- Ties the two uprights of a forklift's inner mast together. One sits low and one 1,080 mm higher; one pattern should serve for both.
- Datum: floor and centre line, mast fully lowered.
- The uprights' flange tips are 442 mm apart. The flanges are 16 mm thick.
- The lower tie also holds two stop blocks on its front, 162 mm to each side, with two M12 screws each at heights of 257 and 293 mm.
- If a chain goes slack, the laden carriage rests on the blocks: 13.5 kN each, 26.5 mm in front of the tie.
- A fixed scanner, 220 mm wide and 260 mm high, stands in the tie's path in the middle.
- Another cross plate passes 8 mm behind the uprights' rear faces.
- 120 a year.

The blocks sit lower than the scanner's top, so a straight bar won't do. I cut a plate with two ears: 140 mm high in the middle, from 340 mm up, with ears down to 235 mm at the sides. The ears are 276 mm apart at their feet and pass the scanner on both sides.

It is 15 mm S355, laser-cut and welded between the flange tips, level with their rear faces. Only 8 mm is free behind it. An M12 hexagon head is 7.5 mm high, so I countersink the four holes from the rear and use flush screws.

A block's load bends its ear with 13.5 × 34 = 459 N m. Beside the upper screw hole and its countersink about 75 × 15 mm is left, which gives 163 MPa before counting the weld along the ear's edge.

The upper tie has the same ears and holes and doesn't use them. That saves a second pattern.

CAD program (build123d, mm):

```python
"""Inner tie. The ears of the lower one carry the carriage's stops.

The lower one is drawn with the mast raised by 80: z is 80 more than its height above the floor with the mast fully lowered.
x runs to the rear, and the uprights' rear faces are at x = -246."""

import math
from build123d import *

CHANNEL = (140, 55)
INNER_X = -316
INNER_Y = 276
INNER_TIE_Z, INNER_TIE_H, INNER_TIE_T, CARRIAGE_STOP, CARRIAGE_STOP_Y, OVERRUN = (420, 1500), 140, 15, (40, 25, 70), 162, 10  # the lowered carriage hangs the overrun above its stops
LIFT_RANGE = (-80, 1550)
HITCH_Z = (480, 505)
TRAY_Y = 110


def cos(angle):
    return math.cos(math.radians(angle))


def sin(angle):
    return math.sin(math.radians(angle))


def tan(angle):
    return sin(angle) / cos(angle)


def grid(us, vs):
    return [(u, v) for u in us for v in vs]


def around(size, middle=0.0):
    return middle - size / 2, middle + size / 2


def stand(origin, z_dir, x_dir=None):
    """The place of a piece whose own z points along z_dir."""
    return Location(Plane(origin, x_dir or ((0, 0, 1) if abs(Vector(z_dir).X) > 0.999 else (1, 0, 0)), z_dir))


INNER_REAR = INNER_X + CHANNEL[0] / 2
CARRIAGE_STOP_TOP = HITCH_Z[0] + LIFT_RANGE[0] - OVERRUN
CARRIAGE_STOP_HOLES = grid([CARRIAGE_STOP_Y], around(36, CARRIAGE_STOP_TOP - CARRIAGE_STOP[2] / 2))
ADD = Mode.ADD
CUT = Mode.SUBTRACT
WAYS = {"x": (1, 0, 0), "y": (0, 1, 0), "z": (0, 0, 1)}


def point(axis, level, centre):
    u, v = centre[:2]
    return Vector({"x": (level, u, v), "y": (u, level, v), "z": (u, v, level)}[axis])


def outline(corners, axis="z", level=0.0):
    """A face through corners; a third number rounds that corner."""
    spots, runs = [point(axis, level, c) for c in corners], []
    for k, (corner, here) in enumerate(zip(corners, spots)):
        if len(corner) == 2:
            runs.append([here])
            continue
        back, on = (spots[k - 1] - here).normalized(), (spots[(k + 1) % len(spots)] - here).normalized()
        half, radius = back.get_angle(on) / 2, corner[2]
        runs.append([here + back * (radius / tan(half)), here + (back + on).normalized() * (radius / sin(half) - radius), here + on * (radius / tan(half))])
    edges = []
    for run, following in zip(runs, runs[1:] + runs[:1]):
        if len(run) == 3:
            edges.append(Edge.make_three_point_arc(*run))
        if (run[-1] - following[0]).length > 1e-6:
            edges.append(Edge.make_line(run[-1], following[0]))
    return Face(Wire(edges))


def mirrored(half):
    """The corners of the right half, closed by those of the left; the first coordinate runs across."""
    return [*half, *((-c[0], *c[1:]) for c in reversed(half))]


def slab(axis, span, corners, mode=ADD):
    extrude(outline(corners, axis, span[0]), span[1] - span[0], dir=WAYS[axis], mode=mode)


def seats(axis, span, diameter, centres=((0, 0),), lead=1.0):
    """Bores that run from span[0] to span[1], with a lead-in where they begin."""
    way, depth = Vector(WAYS[axis]) * math.copysign(1, span[1] - span[0]), abs(span[1] - span[0])
    with Locations([stand(point(axis, span[0], c), way) for c in centres]):
        add(Solid.revolve(outline([(0, 0), (diameter / 2 + lead, 0), (diameter / 2, lead), (diameter / 2, depth), (0, depth)], "y"), 360, Axis.Z), mode=CUT)


half, foot, top = INNER_Y - CHANNEL[1], CARRIAGE_STOP_TOP - CARRIAGE_STOP[2] - 5, INNER_TIE_Z[0] + INNER_TIE_H
with BuildPart() as tie:
    slab("x", (INNER_REAR - INNER_TIE_T, INNER_REAR), mirrored([(TRAY_Y + 5, INNER_TIE_Z[0], 20), (TRAY_Y + 28, foot, 10), (half, foot), (half, top)]))
    seats("x", (INNER_REAR, INNER_REAR - INNER_TIE_T), 13.5, mirrored(CARRIAGE_STOP_HOLES), lead=6.8)

result = tie.part
```
